An underwater vehicle of 20 kg has an upright, flooded frame on each side. This straight member closes the top of one frame.

- It joins two polypropylene corner pieces for good. Their end faces are square to the member, on one axis and 301 mm apart. Each face is a ring, 42 mm outside with a 25 mm bore; the outer 1 mm is the corner's share of a glass-fibre sheath.
- The outside must run on flush from the corners.
- Water must fill the member quickly on diving, no air may stay trapped along its top, and it must drain when lifted out.
- Two people lift the vehicle by its two top members: 98 N on each, taken at mid-length.
- It should add next to no weight under water.
- Fresh and salt water, 0 to 45 °C.
- Two are needed a year.

The corners are polypropylene, so a polypropylene pipe can be butt-welded to them and needs no fittings. I use 40 × 6.7 mm pipe with a 1 mm glass-fibre sheath, which makes 42 mm outside and 26.6 mm inside. It is about neutral in water.

Lifting gives 98 × 301 / 4 = 7.4 N m. On a section modulus of 6,100 mm³ that is 1.2 MPa, so strength does not decide the wall.

The pipe is sawn square and welded bare, at 40 mm outside: glass fibre doesn't melt and would hold the faces apart. Each weld melts 1.5 mm, so the blank is cut 304 mm long for a finished 301 mm. The outer beads are dressed flush, and the sheath is then laid over pipe and corners together.

Six cross holes of 6 mm go through both walls, drilled in a jig once the sheath has set. Three are upright, 90, 190 and 290 mm from the forward end: their upper mouths let out the last air and their lower ones drain the pipe. Three are level, at 48, 148 and 248 mm, so the two sets never meet.

The part in build123d (millimetres):

```python
"""Top rail. It lies along x, which points aft, with z up; its forward end is at x = -83."""

import math
from build123d import *

TUBE_D = 42  # 40 x 6.7 polypropylene pipe; its 1 mm sheath of glass fibre is taken as part of the wall
TUBE_WALL = 7.7
BEND_R = 24  # tighter than any butt-weld fitting: the corners are milled from plate
BEND_STRAIGHT = 20
RAIL_Z, TOP_Z = 151, 327
BOW_BEND_X, POST_X = -231, 262
SLOPE = 45
FLOOD_D, FLOOD_PITCH = 6, 100
TUBE_R = TUBE_D / 2
BEND_Z = RAIL_Z + BEND_R
BEND_LEG = BEND_R * math.tan(math.radians(SLOPE / 2))
SLOPE_X = BOW_BEND_X - BEND_R * math.sin(math.radians(SLOPE))
SLOPE_Z = BEND_Z + BEND_R * math.cos(math.radians(SLOPE))
TOP_RAIL_X = SLOPE_X + (TOP_Z - SLOPE_Z) / math.tan(math.radians(SLOPE)) + BEND_LEG
RAIL_END_X = POST_X - BEND_R


def row(first, count, pitch=FLOOD_PITCH):
    return [first + k * pitch for k in range(count)]


TOP_HOLES_X = row(-93, 4)  # the first lies in the corner
TOP_RAIL = TOP_RAIL_X + BEND_STRAIGHT, RAIL_END_X - BEND_STRAIGHT, [(x, "Z", FLOOD_D) for x in TOP_HOLES_X[1:]] + [(x, "Y", FLOOD_D) for x in row(-35, 3)]
LOW = (Align.CENTER, Align.CENTER, Align.MIN)


def pin(d, start, end, mode=Mode.ADD):
    """A cylinder from one point to another, in the piece being built."""
    way = Vector(end) - Vector(start)
    with Locations(Plane(start, z_dir=way)):
        Cylinder(d / 2, way.length, align=LOW, mode=mode)


def hole(d, start, end):
    pin(d, start, end, Mode.SUBTRACT)


def tube(start, end, holes, copes=()):
    with BuildPart() as piece:
        with BuildSketch(Plane.YZ.offset(start)):
            Circle(TUBE_R)
            Circle(TUBE_R - TUBE_WALL, mode=Mode.SUBTRACT)
        extrude(amount=end - start)
        for x, axis, d in holes:
            way = Vector(0, TUBE_D, 0) if axis == "Y" else Vector(0, 0, TUBE_D)
            hole(d, Vector(x, 0, 0) - way, Vector(x, 0, 0) + way)
        for x in copes:
            hole(TUBE_D, (x, 0, -TUBE_D), (x, 0, TUBE_D))
    return piece.part


result = tube(*TOP_RAIL)
```
